- Planet carrier and output of a 10:1 gearhead: 13 N m at 200 rpm, 32 N m peak.
- Datum: the rear face of the pulley it drives; forward is plus.
- Pulley: bore 16 mm, seat 28 long, key 5 × 5 × 22, held by an M5 screw in the shaft's end.
- 2,500 N across at 14, and 2,300 N rearward.
- Tapered bearings, bore 25 mm, fill -41.5 to -7, back to back. A 0.5 shim and a circlip preload them from the front. A seal runs on 25 mm from -5 to 0.
- Three planets, 22.5 mm across and 10.4 wide, each with a 0.5 washer on both sides, turn on 6 mm pins, 20 long. Pins: 13.75 from the axis at 90, 211.1 and 328.9 degrees. Planets and washers lie between -59 and -47.5.
- A sun 7 mm across enters from the rear and ends at -47.
- Room: 45 mm bore round the rear end; next part at -65.
- Quantity: 300 a year.

Torque, belt pull and planet loads all meet here, so carrier and shaft are one piece of 42CrMo4, turned, with ground journals. A joint between them would have only the 6 mm between planets and bearings.

The carrier is 43 mm across, 1 mm clear of its bore all round. Three milled windows, 11.5 × 25 mm, take the planets from the side with 0.1 end play. They leave cheeks of 4 and 5 mm, so each pin is held at both ends, and three posts about 18 mm wide at the rim. At peak a pin carries 32 / (3 × 0.01375) = 776 N. Both cheeks' pin holes are reamed in one setting for a press fit. They are 5.99 mm: the pins are m6, 0.004 to 0.012 over 6 mm, so the interference is 0.014 to 0.022, and 42CrMo4 with a yield point of 650 MPa gives way round them from about 2 × 6 × 650 / (√3 × 206,000) = 0.022. So the reamer may cut up to 0.01 over 5.99, which still leaves at least 0.004, but not under it. Holes of 5.97 mm would make the interference 0.034 to 0.042, and the cheeks would yield. A 10 mm bore lets the sun in.

The shaft steps from 25 to 16 mm at the datum, where the pulley stops. There the side load bends it with 2,500 × 14 / 402 mm³ = 87 MPa, before the corner's notch effect. The keyway is 3 mm deep.

CAD program (FreeCAD, mm):

```python
"""Carrier. z = 0 is its rear face, at -63 from the brief's datum, and z runs forward.
Names that end in _X are stations counted from a plane 95 behind that datum."""

import FreeCAD as App
import Part
from FreeCAD import Vector
from math import cos, radians, sin

EDGE = 0.5  # lead-in chamfer
BREAK = 0.3  # chamfer of the pin holes
PRESS = 0.01  # pin holes under size, on the diameter; any tighter, and m6 pins make the cheeks yield
M6 = 0.02


def polar(radius, angle):
    return radius * cos(radians(angle)), radius * sin(radians(angle))


def lands(start, *rows, edge=EDGE):
    """Half profile (radius, z) of stepped diameters with chamfered edges; a row is (diameter, z of its end)."""
    points = []
    for k, (d, end) in enumerate(rows):
        steps = [(d - rows[n][0]) / 2 if 0 <= n < len(rows) else d for n in (k - 1, k + 1)]
        first, last = (round(max(min(edge, 0.3 * step, 0.3 * (end - start)), 0), 2) for step in steps)
        points += [(d / 2 - first, start)] * bool(first) + [(d / 2, start + first), (d / 2, end - last)]
        points += [(d / 2 - last, end)] * bool(last)
        start = end
    return points


OUTPUT_BEARING = (25, 52, 16.25)
NEEDLE_CAGE = (6, 9, 10)
SHIM = (25.1, 35, 0.5)  # DIN 988
CLIP_BORE_52 = (55, 2, 6.7, 4.7, 2.5)
CLIP_25 = (23.9, 1.2, 4.4, 3, 2)
CLIP_PLAY = 0.05
MODULE = 0.5
SUN_TEETH = 11
PLANET_TEETH = 44
RING_TEETH = SUN_TEETH + 2 * PLANET_TEETH
MESH_STEP = 360 / (SUN_TEETH + RING_TEETH)  # a planet meshes only at whole steps, so they stand 37, 36 and 37 steps apart
PLANET_ANGLES = [90 + steps * MESH_STEP for steps in (0, 37, 73)]
PLANET_PINS = [polar(MODULE * (SUN_TEETH + PLANET_TEETH) / 2, a) for a in PLANET_ANGLES]
MESH_X = 36
MESH_W = 11.5
PIN_L = 20
PIN_HOLE_D = NEEDLE_CAGE[0] - PRESS
CARRIER_X, CARRIER_D, WINDOW_SPAN, WINDOW_CORNER, SUN_ROOM_D = 32, 43, 25, 2.2, 10
MID_CLIP_X = 69.75  # the circlip between the cups' thick faces takes the thrust both ways, clear of both cages
CONES_X = MID_CLIP_X - OUTPUT_BEARING[2], MID_CLIP_X + CLIP_BORE_52[1] + OUTPUT_BEARING[2]
SHOULDER_X, OUTPUT_D, OUTPUT_L, END_THREAD = 95, 16, 28, 12.5  # 16 k6 shaft with a DIN 332 M5 end
KEY_W = 5
KEY_L = 22
KEY_SUNK = 3
CAGE_FROM, CARRIER_L = MESH_X - CARRIER_X, SHOULDER_X + OUTPUT_L - CARRIER_X
CARRIER_OUT = lands(0, (CARRIER_D, CONES_X[0] - 1 - CARRIER_X), (36, CONES_X[0] - CARRIER_X),
                    (OUTPUT_BEARING[0] + M6, SHOULDER_X - CARRIER_X), (OUTPUT_D, CARRIER_L))
CARRIER_GROOVE = (CLIP_25[0], CONES_X[1] + SHIM[2] - CARRIER_X, CLIP_25[1] + CLIP_PLAY)


def turned(outside):
    """What lies between a profile and the z axis, revolved about z."""
    points = [Vector(r, 0, z) for r, z in outside + [(0, outside[-1][1]), (0, outside[0][1])]]
    section = Part.Face(Part.makePolygon(points + points[:1]))
    return section.revolve(Vector(0, 0, 0), Vector(0, 0, 1), 360)


def groove_ring(groove, open_to):
    d, start, width = groove
    base = Vector(0, 0, start)
    return Part.makeCylinder(open_to / 2, width, base).cut(Part.makeCylinder(d / 2, width, base))


def key_slot(y, height):
    """Round-ended slot along the output shaft, from its floor at y outward."""
    r = KEY_W / 2
    middle = CARRIER_L - OUTPUT_L / 2
    low, high = middle - KEY_L / 2 + r, middle + KEY_L / 2 - r
    edges = [
        Part.LineSegment(Vector(r, y, low), Vector(r, y, high)).toShape(),
        Part.Arc(Vector(r, y, high), Vector(0, y, high + r), Vector(-r, y, high)).toShape(),
        Part.LineSegment(Vector(-r, y, high), Vector(-r, y, low)).toShape(),
        Part.Arc(Vector(-r, y, low), Vector(0, y, low - r), Vector(r, y, low)).toShape(),
    ]
    return Part.Face(Part.Wire(edges)).extrude(Vector(0, height, 0))


carrier = turned(CARRIER_OUT)
carrier = carrier.cut(groove_ring(CARRIER_GROOVE, CARRIER_D))
carrier = carrier.cut(Part.makeCylinder(SUN_ROOM_D / 2, CAGE_FROM + MESH_W + 1))

window = Part.makeBox(CARRIER_D, WINDOW_SPAN, MESH_W, Vector(0, -WINDOW_SPAN / 2, CAGE_FROM))
window = window.makeFillet(WINDOW_CORNER, [e for e in window.Edges if e.BoundBox.XLength > CARRIER_D / 2])
for angle in PLANET_ANGLES:
    carrier = carrier.cut(window.rotated(Vector(0, 0, 0), Vector(0, 0, 1), angle))

for x, y in PLANET_PINS:
    pin = Vector(x, y, 0)
    carrier = carrier.cut(Part.makeCylinder(PIN_HOLE_D / 2, PIN_L + EDGE, pin))
    carrier = carrier.cut(Part.makeCone(PIN_HOLE_D / 2 + BREAK, PIN_HOLE_D / 2, BREAK, pin))

carrier = carrier.cut(key_slot(OUTPUT_D / 2 - KEY_SUNK, KEY_SUNK + 1))
carrier = carrier.cut(Part.makeCylinder(5 / 2, END_THREAD, Vector(0, 0, CARRIER_L - END_THREAD)))

result = carrier.removeSplitter()
Part.show(result)
```
